Sparks from a 1.5 kW laser fly at the beam that carries our cutting carriage. Give the beam a replaceable shield on its front.

Heights are from the floor; lengths are from the tower's right wall. The beam's front face spans 823 to 1,123 mm. On top of it lies a guideway plate up to 1,153 mm, its front edge 5 mm behind the beam's face. Below the shield, a 3 mm wall in the same plane ends at 940 mm. Six ribs that stiffen the sieve slope are welded to the front of that wall; they rise to 962.5 mm, and their tips stand 6 mm in front of the shield's face. The tower stands at 0 and the right wall at 1,357 mm. The carriage's lowest edge passes over the shield at 1,156 mm. The beam has M6 threads at a height of 1,095 mm, at 360, 815 and 1,270 mm. The cut is about 250 mm in front. One per machine, 120 machines a year.

The shield has to stop spatter and come off when it is crusted, so it is a flat, screwed plate. I use 3 mm S235, laser-cut: it matches the wall below and continues its face without a step where slag could settle.

It measures 1,355 x 214 mm. The ends and the lower edge keep 1 mm from tower, right wall and lower wall, so it comes out without scraping paint, once the sieve slope in front of it is off. It can't come straight forward, because the slope's ribs stay and reach 21.5 mm above its lower edge: tip the top about 40 mm forward, clear of the carriage, then lift the plate over the ribs. The top edge is at 1,155 mm. That is 2 mm above the guideway plate, whose front edge is then covered, and 1 mm below the passing carriage. This gap is small, so the plate must be flat and pushed down before the screws are tightened.

Three 6.6 mm holes take M6 screws into the beam. They sit in the upper part, near the edge that must not lean into the carriage's path.

The part in FreeCAD (millimetres):

```python
"""Beam shield, drawn lying flat: x is the length from the tower, y the height from the floor, and z = 0 the face on the beam."""

import FreeCAD as App
import Part
from FreeCAD import Vector

WALL = 3
RIGHT = 1360
BULKHEAD_TOP = 940
INNER_RIGHT = RIGHT - WALL
SHIELD_TOP, SHIELD_SCREWS = 1155, [(x, 1095) for x in (360, 815, 1270)]
THREAD = {6: (1, 6.6, 11, 10, 5)}

shield = Part.makeBox(INNER_RIGHT - 2, SHIELD_TOP - BULKHEAD_TOP - 1, WALL, Vector(1, BULKHEAD_TOP + 1, 0))
holes = [Part.makeCylinder(THREAD[6][1] / 2, WALL + 2, Vector(x, y, -1)) for x, y in SHIELD_SCREWS]
shield = shield.cut(holes)

result = shield
Part.show(result)
```
